We need a screw cap for a drawing tube, opened by hand in two turns at most. A shoulder strap ends on it and must be free to swivel, so that unscrewing does not twist the webbing.

Take the rim of the tube's neck as datum. The neck is 60 mm in outside radius. Its right-hand thread has 8 mm pitch and 1.5 turns, and starts 37.5 mm below the rim. The crest is 62.5 mm in radius and 2.2 mm wide. A shoulder of radius 67.5 mm lies 58.5 mm down.

The strap's end fitting is 4 mm thick, has a 10.5 mm eye and reaches 28 mm from the eye's centre. It pulls with 200 N, two parts sideways to one up, and must not stand above the cap. Keep dust out.

Our presses have no unscrewing drive, but we have lathes. Quantity: 50,000 a year, for outdoor use.

A groove for this thread has square sides and will not strip off a plain core. I injection mould the cap in impact PP and chase the groove on a lathe: 4 mm wide, to radius 63 mm, which leaves 0.5 mm at the crest. The skirt is 4.5 mm thick from the thread up and 2.5 mm below it. Above the thread its bore fits the plain neck and guides the start.

The roof lands on the neck's rim and closes it against dust. The skirt stops 1 mm above the shoulder, so it cannot touch first.

The top is sunk 12 mm, which hides the swivel. At its centre a 10 mm boss, 4.5 mm high, gives the 4 mm fitting 0.5 mm of play under a washer. The boss is blind, so its 4.2 x 13 mm screw opens no path into the tube.

Six groups of four shallow flutes give grip; two slides in the mould form them.

CAD program (CadQuery, mm):

```python
"""Cap, upright. Heights count from its lower edge, so the neck's rim lies at z = 57.5.
Only LENGTH, CAP_Z, RIM_Z and SEAT_Z count from the foot of the tube, which is 780 mm long with its cap on."""

import math
import cadquery as cq

LENGTH = 780
CAP_H, CAP_R, CAP_RIM_R, CAP_RIM_H, CAP_CORNER = 60, 65, 67, 7, 6
CAP_WALL, CAP_DRAFT = 2.5, 1
FLUTE_GROUPS, FLUTES, FLUTE_STEP, FLUTE_R, FLUTE_DEEP, FLUTE_Z = 6, 4, 7, 9, 0.85, (12.5, 47)
WELL_DEEP, WELL_R, WELL_BROW = 12, (30, 50), 10  # the strap's swivel lies sunk in the cap's top
SEAT_R, SEAT_H, BOSS_D, BOSS_H, PILOT_D = 10, 1.5, 10, 4.5, 3.3  # the swivel's seat and its pivot, a blind screw boss
CAP_Z, RIM_Z, SEAT_Z = LENGTH - CAP_H, LENGTH - CAP_WALL, LENGTH - WELL_DEEP + SEAT_H
NECK_R = 60  # above its thread the neck is a plain pilot, which holds the cap square while it starts
THREAD_PITCH = 8
CHASE_R, CHASE_W, CHASE_Z = 63, 4, (12.3, 36.3)  # the cap's groove is too deep to strip off a plain core, so it is chased after moulding
NUT_Z, NUT_WALL = 20, 4.5  # from here up the skirt is thick enough for it, and fits the pilot
SCREW_L = 13


def tan(degrees):
    return math.tan(math.radians(degrees))


def rounded(corners):
    """A closed outline on XZ through corners (x, z, radius), the first of them sharp."""
    outline = cq.Workplane("XZ").moveTo(*corners[0][:2])
    for before, (x, z, radius), after in zip(corners, corners[1:], corners[2:] + corners[:1]):
        if not radius:
            outline = outline.lineTo(x, z)
            continue
        corner = cq.Vector(x, z)
        back = (cq.Vector(*before[:2]) - corner).normalized()
        ahead = (cq.Vector(*after[:2]) - corner).normalized()
        half = back.getAngle(ahead) / 2
        start = corner + back * (radius / math.tan(half))
        middle = corner + (back + ahead).normalized() * (radius / math.sin(half) - radius)
        end = corner + ahead * (radius / math.tan(half))
        outline = outline.lineTo(start.x, start.y).threePointArc((middle.x, middle.y), (end.x, end.y))
    return outline.close()


def capsule(length, radius):
    """A round bar along x with ball ends."""
    end, bulge = length / 2, radius * math.sqrt(0.5)
    return (
        cq.Workplane("XY")
        .moveTo(-end - radius, 0)
        .threePointArc((-end - bulge, bulge), (-end, radius))
        .lineTo(end, radius)
        .threePointArc((end + bulge, bulge), (end + radius, 0))
        .close()
        .revolve(360, (0, 0, 0), (1, 0, 0))
    )


def thread(z, turns, root, crest, tip):
    """A right-hand ridge from height z up, which stands on the radius root and is tip wide at the radius crest."""
    path = cq.Wire.makeHelix(THREAD_PITCH, THREAD_PITCH * turns, root)
    return (
        cq.Workplane("XZ")
        .center((root - 0.4 + crest) / 2, 0)
        .rect(crest - root + 0.4, tip)
        .sweep(cq.Workplane(obj=path), isFrenet=True)
        .translate((0, 0, z))
    )


def cap_blank():
    """The cap as moulded."""
    roof, floor, seat, boss = RIM_Z - CAP_Z, CAP_H - WELL_DEEP, SEAT_Z - CAP_Z, BOSS_D / 2
    pilot = seat + BOSS_H - SCREW_L
    skirt = lambda z: CAP_R + (roof - z) * tan(CAP_DRAFT)
    middle = sum(FLUTE_Z) / 2
    flute = (
        capsule(FLUTE_Z[1] - FLUTE_Z[0], FLUTE_R)
        .rotate((0, 0, 0), (0, 1, 0), 90 - CAP_DRAFT)
        .translate((skirt(middle) + FLUTE_R - FLUTE_DEEP, 0, middle))
    )
    cap = rounded([
        (0, pilot - 2, 0), (boss - 1, pilot - 2, 1), (boss - 0.8, floor - CAP_WALL, 1), (WELL_R[0] + 0.7, floor - CAP_WALL, 6),  # inside
        (WELL_R[1] + 0.7, roof, WELL_BROW - CAP_WALL), (CAP_R - NUT_WALL, roof, 0.5), (skirt(NUT_Z) - NUT_WALL, NUT_Z, 2), (skirt(NUT_Z - 3) - CAP_WALL, NUT_Z - 3, 2),
        (skirt(CAP_RIM_H) - CAP_WALL, CAP_RIM_H, 3), (CAP_RIM_R - CAP_WALL, CAP_RIM_H - 2, 3), (CAP_RIM_R - CAP_WALL + 0.2, 0, 0.5),
        (CAP_RIM_R, 0, 0), (CAP_RIM_R - 0.1, CAP_RIM_H - 2, 3), (skirt(CAP_RIM_H), CAP_RIM_H, 3), (CAP_R, CAP_H, CAP_CORNER),  # outside
        (WELL_R[1], CAP_H, WELL_BROW), (WELL_R[0], floor, 3.5), (SEAT_R + SEAT_H, floor, 1), (SEAT_R, seat, 1),  # well
        (boss, seat, 0.5), (boss - 0.1, seat + BOSS_H, 0), (PILOT_D / 2 + 0.1, seat + BOSS_H, 0.5), (PILOT_D / 2, pilot, 0.5), (0, pilot, 0),  # pivot
    ]).revolve(360, (0, 0, 0), (0, 1, 0))
    for group in range(FLUTE_GROUPS):
        first = 360 * (group + 0.5) / FLUTE_GROUPS - FLUTE_STEP * (FLUTES - 1) / 2
        for i in range(FLUTES):
            cap = cap.cut(flute.rotate((0, 0, 0), (0, 0, 1), first + i * FLUTE_STEP))
    return cap


low, high = CHASE_Z
result = cap_blank().cut(thread(low, (high - low) / THREAD_PITCH, NECK_R, CHASE_R, CHASE_W))
```
